- The fixed back of a crib is a ladder of upright bars between two long rails. This is the rail, one drawing for top and bottom.
- Datum: the middle of its length, at half its height.
- Corner posts stand with their inner faces at 600 mm to each side. One 6.3 x 50 mm wood-thread screw comes through each 20 mm post on the rail's axis.
- Eleven bars, 20 x 12 mm, every 100 mm from the middle out to 500 mm. Their ends stop 2 mm from the axis.
- Worst load: an adult leaning 300 N down on the middle of the top rail.
- A pushed bar adds 125 N sideways.
- Indoor use, 12,000 a year.

The adult's lean decides the section. As a plain beam the rail sees 300 N x 1200 / 4 = 90 N·m, and its weakest place is the middle mortise, right under the load. In a 36 x 20 mm rail with a 12.2 mm wide, 16 mm deep mortise, the stress is about 44 MPa. Cherry bears about 85 MPa. The bars also pass part of the load to the other rail.

The mortises leave 3.9 mm cheeks. They have round corners, which match both the cutter and the bars.

Their spacing departs from the brief. Its eleven bars at 100 mm would leave 80 mm between bars and 90 mm beside each post, where cot rules stop at 60 to 65 mm, so a child's body could slip through and leave the head caught. The row is therefore fifteen mortises at 76 mm, out to 532 mm, which leaves 56 mm between bars and 58 mm at the posts. The bars keep their size, but their designer is asked for fifteen to each back, four more than the brief has.

Each end has a 4.5 mm pilot, 34 mm deep, for the 30 mm of screw that comes through the post. The pilots sit on the axis, so the rail can be turned over and serve at the top or bottom.

It is moulded stock with 3 mm edges, sawn to 1200 mm, mortised on the router and drilled in a jig. It is stained and lacquered only once the bars are glued in, as lacquer in the mortises would spoil the joints.

The part in FreeCAD (millimetres):

```python
"""Rear rail."""

import FreeCAD as App
import Part
from FreeCAD import Vector

THICK, EDGE_R = 20, 3
RAIL_H = 36
SLAT_W = 20
SLAT_R = 3.5
LONG_SLAT_T = 12
FIT = 0.1                       # glue line, a side
SLAT_IN = 16
MORTISE_R = SLAT_R + FIT
LENGTH = 1200                   # standard cot mattress, 1200 x 600; the slats enclose 1208 x 625
PITCH = 76                      # gaps of 56 between bars and 58 at the posts, under a cot's 60
SIDE_SLATS = 15
FRAME_SCREW = dict(d=6.3, length=50, head=15, head_h=2, key=4, clear=7, pilot=4.5)
PILOT_DEPTH = 34


def edges_along(shape, axis):
    """The straight edges that run along an axis."""
    return [e for e in shape.Edges if abs(e.tangentAt(e.FirstParameter).dot(axis)) > 0.99]


def end_pilots(screw):
    """What the drills take out."""
    radius = screw["pilot"] / 2
    return [
        Part.makeCylinder(radius, PILOT_DEPTH, Vector(-LENGTH / 2, 0, 0), Vector(1, 0, 0)),
        Part.makeCylinder(radius, PILOT_DEPTH, Vector(LENGTH / 2, 0, 0), Vector(-1, 0, 0)),
    ]


def mortises(width, thick, depth):
    """A row of round-cornered mortises, sunk into a face."""
    w, t = width + 2 * FIT, thick + 2 * FIT
    mortise = Part.makeBox(w, t, depth, Vector(-w / 2, -t / 2, RAIL_H / 2 - depth))
    mortise = mortise.makeFillet(MORTISE_R, edges_along(mortise, Vector(0, 0, 1)))
    return [
        mortise.translated(Vector((i - (SIDE_SLATS - 1) / 2) * PITCH, 0, 0))
        for i in range(SIDE_SLATS)
    ]


rail = Part.makeBox(LENGTH, THICK, RAIL_H, Vector(-LENGTH / 2, -THICK / 2, -RAIL_H / 2))
rail = rail.makeFillet(EDGE_R, edges_along(rail, Vector(1, 0, 0)))

result = rail.cut(mortises(SLAT_W, LONG_SLAT_T, SLAT_IN) + end_pilots(FRAME_SCREW))
Part.show(result)
```
